To set a pipette's volume, a robot pushes the pipette's knob up into a rotating rubber cone. This part joins the cone to the hub that drives it.

- Above: the hub has a flat face with a spigot 21.94 mm in diameter and 10 mm long.
- Below: the cone, 24.9 mm in diameter and 16 mm high. Its mouth lies 41.5 mm under the hub's face.
- It turns in a 32.5 mm opening and must not rub.
- Torque is up to 0.26 N m; the cone is also pushed upwards.
- A camera works close by, so avoid glare. 150 are needed each year.

Hub and cone must run true to each other, so both seats belong in one chucking. That makes this a turned part, in aluminium 6061-T6, anodised black against glare.

The outside is 30 mm, which leaves 1.25 mm all round in the opening. The upper bore is 22 mm: it centres the spigot with 0.03 mm a side for adhesive. The glue sees 260 / (11 x π x 22 x 10) = 0.03 MPa.

The lower end is opened to 25 mm for a depth of 16 mm. The step between the bores is a 1.5 mm ledge that takes the upward push, so the cone's glue doesn't have to. The wall is 2.5 mm round the cone and 4 mm above it. A 0.8 mm chamfer breaks the lower outer edge.

CAD program (CadQuery, mm):

```python
"""Twister sleeve, upright: the cone's mouth is at z = 0, the hub's face at z = 41.5.

TWISTER_Z and GROOVE_Z are the heights of these two in the robot.
"""

import cadquery as cq

TWISTER_D = 30
TWISTER_Z = 409
GROOVE_Z = 450.5
SLEEVE_BORE = 22
CONE_D = 25
CONE_H = 16


r, length = TWISTER_D / 2, GROOVE_Z - TWISTER_Z
sleeve = (
    cq.Workplane("XY")
    .circle(r)
    .extrude(length)
    .faces("<Z")
    .edges()
    .chamfer(0.8)
    .faces(">Z")
    .workplane()
    .hole(SLEEVE_BORE)
    .faces("<Z")
    .workplane()
    .hole(CONE_D, CONE_H)
)

result = sleeve
```
